When a robot's arm leans back past its range, a horn on it strikes a rubber bumper. Between that bumper and the cast ear behind it goes a sacrificial spacer, the subject of this brief.

- Datum: the ear's flat seat. A round pilot, about Ø40.3 at its root and 5 mm high, stands on it.
- The bumper's Ø50 steel washer lies 48 mm above the seat. One M6 screw on the axis holds the bumper down and runs through the spacer into the pilot.
- The drive can press the horn on with 47 kN. That must leave no mark.
- In a runaway the spacer must yield and absorb at least 3.5 kJ, sparing the casting. A fitter then renews it.
- Open workshop air, some water.
- 1,500 a year, plus spares.

The part must be stiff up to one force and collapse steadily above it. A short tube does this by folding, while a solid post would pass the whole blow to the casting.

I saw it 48 mm long from drawn 6061-T6 tube, Ø50.8 with a 4.76 mm wall. The outside matches the bumper's washer. The 41.3 mm bore drops over the pilot with about 1 mm to spare and leaves the screw free.

The wall's section is 689 mm². The drive's 47 kN gives 68 MPa, far below the alloy's yield of about 240. I estimate that the tube folds at about 130 kN, so 30 mm of shortening takes up 3.9 kJ; this has to be tested.

Bare aluminium needs no paint here. With two square cuts and no other work, a spare costs little.

CAD program (CadQuery, mm):

```python
"""Crush tube."""

import cadquery as cq

CRUSH_D = 50.8
CRUSH_WALL = 4.763
CRUSH_LONG = 48

result = (
    cq.Workplane("XY")
    .circle(CRUSH_D / 2)
    .circle(CRUSH_D / 2 - CRUSH_WALL)
    .extrude(CRUSH_LONG)
)
```
